- A chip tray slides under a machine bed from the front, like a drawer. This piece carries one side of it; each of four trays has two.
- Datum: y rearward from the bed's front face, z from the floor.
- Neighbour: the upright side of a steel foot tube, from y = -20 rearward and z = 20 to 140, to which it is fixed.
- The tray's side wall stands 30 mm from the tube. Its outward lip ends 6 mm from the tube and runs from y = 5 to 835 when home.
- At home the lip's underside is at z = 124. With the tray on the floor it is at z = 102, and the operator must not have to lift the tray in.
- The tray must stop at home by itself.
- Load: 250 N a side with a full tray.
- Quantity: 320 a year.

The tray has to climb 22 mm, slide, then stop. One strip with two bends does all three, so I laser cut it from 3 mm S235 and fold it.

The strip is 25 mm wide, which leaves 5 mm to the tray's wall and puts 19 mm of lip on the metal. Its top lies at z = 124.

In front, the strip slopes down from y = 110 to y = 10 and drops 30 mm, to z = 94. The lip of a tray on the floor comes in at 102, so it clears the nose by 8 mm and meets the slope. A push then raises the tray; the slope is 30 in 100.

At the back the strip turns up 20 mm. The upstand's face is at y = 838, 3 mm behind the lip's end, which leaves room for the bend's inside radius.

The strip is welded along the foot tube, so 250 N does not bend it between supports.

The part in build123d (millimetres):

```python
"""Tray runner. Its ramp lifts a tray from the floor, and its upstand stops it at home.

Here z = 0 is the top of the level strip, 124 mm above the floor; y is the brief's.
"""

from build123d import *

RUNNER_W = 25
RUNNER_T = 3
RUNNER_RAMP = (10, 110, 30)
RUNNER_STOP = 20
TRAY_D = 840


def folded(plane, points, thickness, radius=None):
    """The section of a folded sheet: one face runs through the points, the metal lies to its left."""
    radius = radius or thickness
    face = [Vector(*p) for p in points]
    ways = [(b - a).normalized() for a, b in zip(face, face[1:])]
    lefts = [Vector(-w.Y, w.X) for w in ways]
    other = [p + (a + b) * thickness / (1 + a.dot(b)) for p, a, b in zip(face, lefts[:1] + lefts, lefts + lefts[-1:])]
    with BuildSketch(plane) as section:
        Polygon(*face, *other[::-1], align=None)
        for k in range(1, len(face) - 1):
            outer, inner = (face[k], other[k]) if ways[k - 1].cross(ways[k]).Z > 0 else (other[k], face[k])
            fillet(section.vertices().sort_by_distance(outer)[0], radius + thickness)
            fillet(section.vertices().sort_by_distance(inner)[0], radius)
    return section.sketch


depth = TRAY_D

(nose, knee, drop), end = RUNNER_RAMP, depth - 5 + RUNNER_T
with BuildPart() as runner:
    extrude(folded(Plane.YZ, [(end, RUNNER_STOP), (end, 0), (knee, 0), (nose, -drop)], RUNNER_T), RUNNER_W / 2, both=True)

result = runner.part
```
